The electric hand plugs on to a wrist hub through this part. It must slip before the wrist's motor suffers, at about 1.4 Nm, yet never let the hand fall off.

Datum: the hand's mounting face, distances toward the elbow. The hub is 27.95 mm in diameter and ends 4 mm from the face. It has three ball dimples at 0, 120 and 240 degrees, 10.5 mm from the face, and a groove centred 7.3 mm from it. We use M5 ball plungers 12 mm long with 33 N springs, and M4 dog-point screws 12 mm long, both with locking patches.

The hand's palm frame has four M3 threads at 18.5 mm radius, at 55, 100, 260 and 305 degrees. A coaxial socket sits on the axis: 13 mm body, 15 mm flange 1 mm thick against the palm. A 4 x 2 mm magnet faces the elbow at 20.75 mm radius, -23 degrees. Stay inside 56 mm diameter and 15 mm length. Two a year.

The hub's fit and the socket's seat share an axis, so I turn the collar from 7075-T6. Its lock screws are backed out whenever the hand comes off, which is why I don't use a softer grade.

The 28 mm bore gives 0.05 mm of play on the hub and is 10.6 mm deep. The outside follows from the plungers. At 54 mm the wall is 13 mm thick, so 12 mm plungers and lock screws end below its surface. At 1.4 Nm each ball takes 1400 / (3 x 14) = 33 N sideways. On the dimples' 45 degree sides that is where a 33 N spring gives way, friction apart. Friction delays it: at a coefficient of 0.1 the sides hold 1.1 / 0.9 = 1.22 times as much, 1.7 Nm, which is too late for the motor. So I back the three plungers out evenly until the hand slips at 1.4 Nm on a torque wrench, and their patches hold them there.

Two M4 holes, 180 degrees apart, put the dog points into the hub's groove. They let the hand turn but not leave. Each is turned in to the groove's floor and then backed off a quarter turn, 0.18 mm: driven home, they would clamp the hub and the hand could not slip.

The M3 screws go in from the elbow's side, with heads in 6 mm counterbores 7.5 mm deep, clear of the wrist. The socket passes a 13 mm hole, and its flange lies in a 15.2 mm recess 1 mm deep, trapped by the palm. The magnet has a 4.1 mm seat. The collar is 14.5 mm long.

CAD program (build123d, mm):

```python
"""Collar. z runs from the elbow's pivot toward the hand, whose mounting face is at z = 270; angles run anticlockwise as seen from the hand."""

import math
from collections import namedtuple
from build123d import *

FOREARM_LENGTH = 270
Bore = namedtuple("Bore", "at along d depth kind sink blind", defaults=("drill", 0, False))
PITCH = {1.6: 0.35, 2: 0.4, 2.5: 0.45, 3: 0.5, 4: 0.7, 5: 0.8, 6: 0.5, 8: 1.25, 12: 1.75}  # of coarse threads, by diameter; M6 alone is a fine one
Z = Vector(0, 0, 1)
LEAD_IN = 0.3
MOUTH = 0.5


def polar(r, angle):
    return r * math.cos(math.radians(angle)), r * math.sin(math.radians(angle))


def radial(r, angle, z, *sizes):
    """A hole toward the z axis."""
    return Bore((*polar(r, angle), z), (*polar(-1, angle), 0), *sizes)


WRIST_END = 253
PLUNGER_AT = 259.5
PLUNGER_ANGLES = (0, 120, 240)
LOCK_GROOVE = (25, 261.4, 264)
LOCK_ANGLES = (30, 210)
LOCK_AT = (LOCK_GROOVE[1] + LOCK_GROOVE[2]) / 2
HOME_R = 20.75
HOME_MAGNET_ANGLE = -23
HOME_MAGNET = (4, 2)
HOME_MAGNET_AT = polar(HOME_R, HOME_MAGNET_ANGLE)
COLLAR, COLLAR_BORE = [(54, WRIST_END + 2.5, FOREARM_LENGTH)], [(28, WRIST_END + 2.5, 266.1), (13, 266.1, 269), (15.2, 269, FOREARM_LENGTH)]
COLLAR_SCREWS, COLLAR_SCREW_SEAT, COLLAR_COUNTERBORE = [polar(18.5, a) for a in (100, 260, 55, 305)], 263, 6
COLLAR_HOLES = [radial(27, a, PLUNGER_AT, 5, 13.5, "tap") for a in PLUNGER_ANGLES] + [radial(27, a, LOCK_AT, 4, 13.5, "tap") for a in LOCK_ANGLES]
COLLAR_HOLES += [Bore((*p, COLLAR[0][1]), (0, 0, 1), 3.4, 14.5) for p in COLLAR_SCREWS]


def rod(at, along, d, length, mode=Mode.ADD):
    add(Solid.make_cylinder(d / 2, length, Plane(at, z_dir=along)), mode=mode)


def drill(bores):
    """Holes as drawn: threads at the major diameter, and in a blind hole room for the tool's lead and the drill's point."""
    for at, along, d, depth, kind, sink, blind in bores:
        mouth = Plane(at, z_dir=along)
        rod(at, along, d, depth, Mode.SUBTRACT)
        if blind:
            core, more = {"tap": (d - PITCH.get(d, 0), 2 * PITCH.get(d, 0)), "ream": (d - 0.2, 0.6), "drill": (d, 0)}[kind]
            rod(at, along, core, depth + more, Mode.SUBTRACT)
            add(Solid.make_cone(core / 2, 0, 0.3 * core, mouth.offset(depth + more)), mode=Mode.SUBTRACT)
        if sink:
            add(Solid.make_cone(sink / 2 + 0.5, d / 2 - 0.1, (sink - d) / 2 + 0.6, mouth.offset(-0.5)), mode=Mode.SUBTRACT)


def seat(at, along, d, depth, lead=MOUTH):
    """A bored seat with a lead-in at its mouth."""
    drill([Bore(at, along, d, depth, sink=d + 2 * lead)])


def contour(rows, inside=False, lead=LEAD_IN):
    """(radius, z) along a turned face, with a lead-in chamfer on every outer edge."""
    way, points = -1 if inside else 1, []
    for k, (d, z0, z1) in enumerate(rows):
        before, after = (way * (d - rows[i][0]) / 2 if 0 <= i < len(rows) else 9 for i in (k - 1, k + 1))
        points += [(d / 2 - way * min(lead, before), z0), (d / 2, z0 + min(lead, before))] if before > 0 else [(d / 2, z0)]
        points += [(d / 2, z1 - min(lead, after)), (d / 2 - way * min(lead, after), z1)] if after > 0 else [(d / 2, z1)]
    return [p for p, q in zip(points, [None, *points]) if q is None or math.dist(p, q) > 1e-6]


def turned(outside, bore=(), lead=LEAD_IN):
    """The half section of a turned piece, in the XZ plane."""
    inner = contour(bore, True, lead) if bore else [(0, outside[0][1])]
    if not bore or bore[-1][2] < outside[-1][2]:
        inner = (inner[:-2] + [(bore[-1][0] / 2, bore[-1][2]), (0, bore[-1][2])] if bore else inner) + [(0, outside[-1][2])]
    return Face(Wire.make_polygon([(r, 0, z) for r, z in contour(outside, False, lead) + inner[::-1]]))


with BuildPart() as piece:
    revolve(turned(COLLAR, COLLAR_BORE), Axis.Z)
    drill(COLLAR_HOLES)
    for p in COLLAR_SCREWS:
        rod((*p, COLLAR[0][1]), Z, COLLAR_COUNTERBORE, COLLAR_SCREW_SEAT - COLLAR[0][1], Mode.SUBTRACT)
    seat((*HOME_MAGNET_AT, COLLAR[0][1]), Z, HOME_MAGNET[0] + 0.1, HOME_MAGNET[1], LEAD_IN)

result = piece.part
```
